A flat bar joins a radio's station button to its memory slide and locks or frees a cam. Datum: the cam's pivot; distances forward, heights from the centre line.

- Lies flat on the slide; room 1.2 mm thick. Cam radius 9.5.
- Button socket: 1.3 × 4.6, 8 deep, floor at 68.7.
- Front wall: 37 to 38, slot 7.1 high.
- The bar drives the slide through a 3 mm rivet in it at 19.5, which also limits the bar's pull to 6.5.
- A clamp spring's rounded knee (outer radius 4, 3.7 wide) sits at 33. The bar must lift it when home and let it drop when pulled.
- Clutch plate: 7 to 8.2 above; its greased ramp is pushed by a rear edge at 27.
- Return spring: 8.7 below; its coils end at 12.5 and its hook reaches back to 10.25; pulls 6 to 13 N.
- Loads: 100 N push, 60 N pull.
- 250,000 a year.

Edges that rub on a spring and a ramp for years decide the material: C45, blanked soft from 1.2 mm strip, hardened to 43 HRC, then tumbled to round the edges and blackened.

A slot 3.1 mm wide and 6.5 mm long between centres gives the pull its two stops on the rivet. Ahead of it are two windows with a 1.5 mm web between them. At home the web's edge holds the knee up, 20° round from its lowest point, which also makes a detent. Pulled, the web passes under the knee, which drops into the other window.

The lug stands 9 mm above the centre line, through the clutch plate. Its front edge at 30 stays 0.5 mm short of the wall when pulled. A lower arm carries the spring's 1.5 mm hole.

The rails beside the front window, 2 × 1.5 × 1.2 mm, and the tongue at its hole are the thinnest sections, and see 28 MPa at 100 N. A hole in the tongue keys the button's cement.

CAD program (CadQuery, mm):

```python
"""Lock bar. Origin at the cam's pivot; X runs rearward and Y downward, so places ahead of the pivot or above the centre line are negative.
It carries the key's spring and works the clutch, so a pulled key brings its slide home without loading the clamp.
The web between its two windows then lifts the clamp spring's knee (31 N), which drops in past it (30 N to pull)."""

from math import radians, sin
import cadquery as cq

FACE_Y = -18
BUTTON_L = 22
BUTTON_Y = FACE_Y + 8
BUTTON_WALL = 1.3
KEY_Y = 38
PULL = 6.5
T = 1.2
STEM_H = 7
TONGUE_H = 4.5
TONGUE_L = 8
KNEE_U = -33
FULCRUM_U = -19.5
LUG_U, LUG_V, HOOK_U, HOOK_V, HOOK_D = -27, -9, -12.5, 8.7, 1.5  # where the lock bar drives the declutch plate and takes its spring
CAM_R = 9.5
LEAF_T = 0.8
TOE_W = 3.7
WEB = 1.5
DETENT = 20
PIVOT_D = 3.1

tip, end = BUTTON_Y - BUTTON_L + BUTTON_WALL - KEY_Y, -CAM_R - 0.2
web, side = KNEE_U + 5 * LEAF_T * sin(radians(DETENT)), TOE_W / 2 + 0.15
shoulder = tip + TONGUE_L + 1
tongue, stem, wide = TONGUE_H / 2, STEM_H / 2, STEM_H / 2 + 1  # half heights along the bar
window_start, window_end = web + WEB, FULCRUM_U - 3.2

outline = [
    (tip, -tongue),
    (shoulder, -tongue),
    (shoulder, -stem),
    (LUG_U - 3, -stem),
    (LUG_U - 3, LUG_V),
    (LUG_U, LUG_V),
    (LUG_U, -wide),
    (FULCRUM_U, -wide),
    (FULCRUM_U, -stem),
    (end, -stem),
    (end, stem),
    (HOOK_U + 4.5, HOOK_V - 2.3),
    (HOOK_U + 4.5, HOOK_V + 2.3),
    (HOOK_U, HOOK_V + 2.3),
    (HOOK_U, HOOK_V - 2.7),
    (HOOK_U - 3, stem),
    (FULCRUM_U, stem),
    (FULCRUM_U, wide),
    (LUG_U - 3, wide),
    (LUG_U - 3, stem),
    (shoulder, stem),
    (shoulder, tongue),
    (tip, tongue),
]

bar = cq.Workplane("XY").polyline(outline).close().extrude(T).edges("|Z").fillet(0.45)
bar = (
    bar.faces(">Z")
    .workplane(origin=(0, 0, 0))
    .moveTo(FULCRUM_U + PULL / 2, 0)
    .slot2D(PULL + PIVOT_D, PIVOT_D)
    .moveTo(web - 3.2 / 2, 0)
    .rect(3.2, 2 * side)
    .moveTo((window_start + window_end) / 2, 0)
    .rect(window_end - window_start, 2 * side)
    .pushPoints([(HOOK_U + 2.25, HOOK_V), (tip + TONGUE_L / 2, 0)])  # the second keys the button's cement
    .circle(HOOK_D / 2)
    .cutThruAll()
)

result = bar
```
